Fitters set an air throttle by a small knob and then secure it with a ring on the same M4 x 0.5 needle thread. They tighten it by fingertip, about 0.3 N m, often in gloves.

The ring bears on a flat brass guide, 10 mm across; call that face z = 0. Above it the end of the needle's thread is spread to 4.6 mm. The underside of that head comes down to z = 2.8 with the needle shut. The knob, 8.2 mm across, starts 0.5 mm above the head's underside.

When someone unscrews the ring all the way, it must stop against the spread head and never press on the knob. The thread is pulled with about 450 N when tight.

Quantity is 2,000 a year, for many years, in a visible place.

Gloved fingers need a good edge, so the rim has 26 fine flutes. Cutting them one by one costs time; a small zinc die gives them with every shot, along with the recess. A knurled brass ring would also work, and the die pays only because it runs for years.

Outside diameter is 11 mm, more than the knob's 8.2 mm, so the ring can be reached below it. Its centre is 2.3 mm thick, which leaves 0.5 mm under the spread head even with the needle shut. The rim is 2.8 mm high. The recess between them, 8.8 mm at its floor, clears the knob, so the ring meets the head first.

M4 x 0.5 is tapped after casting: 450 N over π · 4 · 2.3 mm is about 16 MPa. Walls and flutes have 1 degree of draft, and the top edge is rounded 0.5 mm. Paint covers all but the thread.

The part in OpenSCAD (millimetres):

```openscad
// Lock ring.

$fn = 96;

NEEDLE_THREAD = [4, 0.5];
LOCK_D = 11;
LOCK_H = 2.8;
LOCK_RECESS_D = 9;
LOCK_RECESS_L = 0.5;
LOCK_FLUTES = 26;
LOCK_FLUTE_R = 0.45;
LOCK_FLUTE_DEPTH = 0.25;
LOCK_EDGE = 0.5;  // the flutes run out under a rounded rim
DRAFT = 1;

tapped = true;
eps = 0.01;

lean = LOCK_H * tan(DRAFT);

// Half the section of the drafted blank, with its rounded top rim.
module half_section() {
    steps = 24;
    rim_z = LOCK_H - LOCK_EDGE;
    rim_x = LOCK_D / 2 - rim_z * tan(DRAFT) - LOCK_EDGE / cos(DRAFT);
    polygon(concat(
        [[0, 0], [LOCK_D / 2, 0]],
        [for (i = [0 : steps])
            let (a = DRAFT + (90 - DRAFT) * i / steps)
            [rim_x + LOCK_EDGE * cos(a), rim_z + LOCK_EDGE * sin(a)]],
        [[0, LOCK_H]]
    ));
}

module flutes() {
    for (i = [0 : LOCK_FLUTES - 1])
        rotate([0, 0, (i + 0.5) * 360 / LOCK_FLUTES])
            translate([LOCK_D / 2 + LOCK_FLUTE_R - LOCK_FLUTE_DEPTH, 0, -eps])
                cylinder(h = LOCK_H + eps, r1 = LOCK_FLUTE_R - eps * tan(DRAFT), r2 = LOCK_FLUTE_R + lean);
}

module recess() {
    translate([0, 0, LOCK_H - LOCK_RECESS_L])
        cylinder(h = LOCK_RECESS_L + eps,
                 r1 = LOCK_RECESS_D / 2 - 0.1,
                 r2 = LOCK_RECESS_D / 2 + 0.1 * eps / LOCK_RECESS_L);
}

difference() {
    rotate_extrude() half_section();
    flutes();
    recess();
    if (tapped)
        translate([0, 0, -eps])
            cylinder(h = LOCK_H + 2 * eps, d = NEEDLE_THREAD[0]);
}
```
